- Encloses the motor and the front of a small robot gripper, against knocks and fingers. It is seen by everyone, so it should look tidy.
- Datum: the motor's vertical axis and the gripper body's lower face between its end walls, which carries the jaws' rails (z = 0); y points back to the tool plate.
- Body: 50 mm wide, 58 mm deep, its top at z = 10. Its end walls, at x = ±25, reach down to z = -16.5 and close the jaws' sides. The moving jaws run between them, down to z = -16; only their fingers and the lugs that hold them hang lower.
- Motor: 22 mm in diameter, up to z = 61.
- Tool plate: closes the back at y = 29.
- M3 threads face forward: two in the body at x = ±15, z = 3, y = -29, and two on standoffs at x = ±15, z = 47.5, y = -26.
- A 3 mm lead comes from the camera's side (+x) at y = 22, z = 55.5, and must stay plugged in when the cover comes off.
- The camera's housing stands at x = 25.5. The arm's adapter lies at z = 70, and the heads of its screws hang down to z = 64 over the cover.
- 100 a year.

This is a thin shell of irregular depth, needed in small numbers, so it is sintered in PA12 and painted black. No mould has to be paid for.

The front wall is 2 mm thick and runs the full 80 mm, from z = -16.5 to 63.5, so it also hides the jaws. Above the body the shell gains 2 mm sides and a 2 mm top, which clears the motor below it and the adapter's screw heads above it by 0.5 mm each. Beside the body it has no sides. The cover thus stays 50 mm wide, flush with the body and 0.5 mm from the camera's housing.

The back is open, since the tool plate closes it, and the cover pulls off forward. For the same reason the lead has a notch 4 mm high that is open to the rear edge.

Two bosses, 7 mm across, reach 3 mm inward to meet the standoffs. The lower screws go straight through the wall into the body.

The part in CadQuery (millimetres):

```python
"""Gripper cover, drawn from the brief's datum. The places of tool plate, camera and lead count from the arm's flange, where GRIPPER's x, y and z give that datum."""

import cadquery as cq

CLEAR = {2: 2.4, 2.5: 2.9, 3: 3.4, 4: 4.5, 5: 5.5, 6: 6.6, 8: 9, 10: 11}
TOOL_PLATE = dict(y=4, top=-20.5)
GRIPPER = dict(w=50, d=58, x=-4.5, y=-25, z=-84, t=10, low=16.5, wall=2, screws=[(x, z) for z in (3, 47.5) for x in (-15, 15)])
GRIPPER_EDGE = 1.5
GRIPPER_STANDOFF = 55
CAMERA_Z = -74
CAMERA_L = 42
CAMERA_PLUG = 7
CAMERA_COVER = dict(wall=2.5)
GRIP_LEAD = (-3, CAMERA_Z + CAMERA_L + CAMERA_PLUG / 2, 3)  # from the camera's plug through both covers to the gripper's motor: y, z, diameter
ON_FLOOR = (True, True, False)


def make_lead_notch(x, y_zero=0, z_zero=0):
    """The way for the gripper's lead through a cover's wall at x, open toward the tool plate."""
    y, z, d = GRIP_LEAD
    return (
        cq.Workplane("XY")
        .box(2 * CAMERA_COVER["wall"], TOOL_PLATE["y"] - y + d, d + 1, centered=(True, False, True))
        .translate((x, y - d / 2 - 0.5 - y_zero, z - z_zero))
    )


def make_gripper_cover():
    w, d, low, wall = (GRIPPER[k] for k in ("w", "d", "low", "wall"))
    screws = GRIPPER["screws"]
    top = TOOL_PLATE["top"] - GRIPPER["z"]
    front = -d / 2 - wall
    standoff = wall + d - GRIPPER_STANDOFF

    floor = cq.Workplane("XY", origin=(0, 0, -low))
    cover = (
        cq.Workplane("XY", origin=(0, front, -low))
        .box(w, d + wall, top + low, centered=(True, False, False))
        .edges("|Z")
        .edges("<Y")
        .chamfer(GRIPPER_EDGE)
        .cut(floor.box(w, d, low + GRIPPER["t"] + 0.2, centered=ON_FLOOR))
        .cut(floor.box(w - 2 * wall, d, low + top - wall, centered=ON_FLOOR))
        .cut(make_lead_notch((w - wall) / 2, GRIPPER["y"], GRIPPER["z"]))
    )
    return (
        cover.copyWorkplane(cq.Workplane("XZ", origin=(0, front, 0)))
        .pushPoints(screws[2:])
        .circle(3.5)
        .extrude(-standoff)
        .pushPoints(screws)
        .hole(CLEAR[3], standoff)
    )


result = make_gripper_cover()
```
